Inside a table saw a short 3 in suction hose carries chips from a chute, which tilts through 45° with the blade, to a port in the cabinet's wall, and each end of the hose needs a spigot. The hose's cuff has a 76.2 mm bore, is 26 mm long and is squeezed by a 9 mm wide worm-drive clamp; the spigot stands square on a flat steel face, 2 mm thick at the chute and 2.5 mm at the wall, round a 73.2 mm hole. It sees wood chips, moving air and the tug of the hose as the blade is tilted, and with two in each of 600 machines, 1200 are made a year.

A plain length of steel tube does this job: 76.2 mm outside to fit the cuff, with a 1.5 mm wall. That leaves a bore of 73.2 mm, the same as the hole it stands on, so there is no step on which chips could catch.

It is 40 mm long. The cuff takes 26 mm, and the other 14 mm keeps it off the weld at the foot. The clamp then lies wholly over round tube, which does not give way under it as a plastic spigot might.

Mild steel welds directly to the sheet at both places, and the joint takes the tug of the hose without screws in the air's way. At 1200 a year, sawing tube to length needs no tooling. The spout is powder coated after welding.

CAD program (build123d, mm):

```python
"""Spout."""

import math
from functools import cache
from build123d import *

SPOUT_D = 76.2
SPOUT_L = 40
SPOUT_T = 1.5
X, Y, Z = Vector(1, 0, 0), Vector(0, 1, 0), Vector(0, 0, 1)
ADD = Mode.ADD


def outline(corners):
    """A face from corners (u, v), or (u, v, radius) where they are rounded."""
    if sum(a[0] * b[1] - b[0] * a[1] for a, b in zip(corners, [*corners[1:], corners[0]])) < 0:
        corners = corners[::-1]
    points, turns = [Vector(*c[:2]) for c in corners], []
    for k, corner in enumerate(corners):
        here = points[k]
        if len(corner) == 2 or not corner[2]:
            turns.append([here])
            continue
        back, ahead = (points[k - 1] - here).normalized(), (points[(k + 1) % len(points)] - here).normalized()
        half = math.acos(back.dot(ahead)) / 2
        reach, rise = corner[2] / math.tan(half), corner[2] / math.sin(half) - corner[2]
        turns.append([here + back * reach, here + (back + ahead).normalized() * rise, here + ahead * reach])
    edges = []
    for turn, following in zip(turns, [*turns[1:], turns[0]]):
        if len(turn) == 3:
            edges.append(Edge.make_three_point_arc(*turn))
        if (turn[-1] - following[0]).length > 1e-6:
            edges.append(Edge.make_line(turn[-1], following[0]))
    return Face(Wire(edges))


def turned(profile, mode=ADD, at=(0, 0)):
    """Revolves corners (radius, z) about an upright axis."""
    face = outline(profile)
    with BuildSketch(Plane((*at, 0), x_dir=X, z_dir=-Y)) as sketch:
        add(face)
    revolve(sketch.sketch, Axis((*at, 0), Z), mode=mode)


def broken(corners, edge):
    """Anticlockwise corners, with a chamfer on each that stands out."""
    result = []
    for before, here, after in zip([corners[-1], *corners], corners, [*corners[1:], corners[0]]):
        back, ahead = Vector(*before) - Vector(*here), Vector(*after) - Vector(*here)
        size = min(edge, back.length / 4, ahead.length / 4)
        result += [tuple(Vector(*here) + way.normalized() * size)[:2] for way in (back, ahead)] if size and ahead.cross(back).Z > 0 else [here]
    return result


def stepped(start, *steps, bore=0, edge=0):
    """A shaft or bush along z: each step is (diameter, the z at which it ends); edge is the lead-in on its corners."""
    profile = [(bore / 2, start)]
    for d, end in steps:
        profile += [(d / 2, profile[-1][1]), (d / 2, end)]
    profile.append((bore / 2, steps[-1][1]))
    turned(broken(profile, edge) if bore or not edge else [profile[0], *broken(profile, edge)[2:-2], profile[-1]])


@cache
def make_spout():  # takes the 3 in hose
    with BuildPart() as p:
        stepped(0, (SPOUT_D, SPOUT_L), bore=SPOUT_D - 2 * SPOUT_T)
    return p.part


result = make_spout()
```
